The stem carries the drive's torque into a 1 inch ball valve and must never blow out. 4,000 a year. Heights z from the pipe axis, in mm.
- Ball: slot 6.05 wide, floor at z 14.6; ball top at z 20.5.
- Body: 22.4 pocket up to z 24, holding a 1 thick thrust washer; 16.1 bore to z 29.5, sealed by an O-ring of 1.5 cord. The stem enters from below.
- Packing: 16 bore, z 29.5 to 35.5.
- Nut: M16 × 1, z 44.2 to 49.2, fitted from above. A lock cap with an 11.2 square hole lies on it.
- Drive: 11 square to ISO 5211, in a sleeve from z 50 to 66.3.
- 95 bar on test; salty water.
- Against a jammed ball the motor gives 43 Nm, and a person up to 64 Nm.

Pressure must hold the stem in, so a 22 mm collar sits below the body's shoulder and bears on the thrust washer. The stem is turned from strain-hardened 316 bar, 316 for the salt water, and its flats are milled.

The O-ring groove is 13.7 mm across. In the 16.1 mm bore that leaves 1.2 mm for the 1.5 mm cord, a 20% squeeze.

The corners of a full 11 mm square measure 15.6 mm and would stop the nut. The drive end is therefore turned to 14.7 mm first, which rounds them. It ends at z = 58.5, with 8.5 mm inside the sleeve.

The 6 mm tang uses the collar's full 22 mm width. Its root is the weakest place: 43,000 / (0.275 × 22 × 6²) = 197 MPa in shear. Annealed 316 yields near 120, and common cold-drawn bar at about 200, which would only just do for the motor.

The hand load decides the bar: 64 Nm gives 294 MPa, and at 200 the tang would yield. So would the 11 mm square, at 64,000 / (0.208 × 11³) = 231 MPa. The bar is therefore 316 strain-hardened to a yield of at least 550 MPa, which is 0.577 × 550 = 317 MPa in shear, 8% above the tang's load. Such bar is hardest at its skin, so each batch must be tested on a piece turned from the middle, where the tang and the square lie.

The part in OpenSCAD (millimetres):

```openscad
// Stem. 316 bar, strain-hardened to a yield of at least 550 MPa.

$fn = 96;

eps = 0.01;

SQUARE = 11;
STEM_D = 16;
TANG_Z = 15;
TANG_W = 6;
// the drive end is plain, and lets the nut pass
SQUARE_D = 14.7;
SQUARE_Z = 48.8;
STEM_TOP = 58.5;
COLLAR_D = 22;
COLLAR_Z = 20.7;
THRUST_Z = 23;
STEM_GROOVE = [13.7, 26, 28];  // diameter, from z, to z
TIP = 0.4;  // chamfer at the top

STEM = [
    [0, TANG_Z],
    [COLLAR_D / 2, TANG_Z],
    [COLLAR_D / 2, THRUST_Z],
    [STEM_D / 2, THRUST_Z],
    [STEM_D / 2, SQUARE_Z - (STEM_D - SQUARE_D) / 2],
    [SQUARE_D / 2, SQUARE_Z],
    [SQUARE_D / 2, STEM_TOP - TIP],
    [SQUARE_D / 2 - TIP, STEM_TOP],
    [0, STEM_TOP]
];

// Cuts a square on a shaft, up through its end.
module flats(af, z0, z1, size = 40) {
    translate([0, 0, z0])
        linear_extrude(z1 - z0 + eps)
            difference() {
                circle(size);
                square(af, center = true);
            }
}

module groove(d, z0, z1) {
    rotate_extrude()
        translate([d / 2, z0])
            square([d / 2, z1 - z0]);
}

difference() {
    rotate_extrude()
        polygon(STEM);

    groove(STEM_GROOVE[0], STEM_GROOVE[1], STEM_GROOVE[2]);
    flats(SQUARE, SQUARE_Z, STEM_TOP);

    // the tang
    for (s = [0, 1])
        mirror([0, s, 0])
            translate([-COLLAR_D / 2, TANG_W / 2, TANG_Z - eps])
                cube([COLLAR_D, 10, COLLAR_Z - TANG_Z + eps]);
}
```
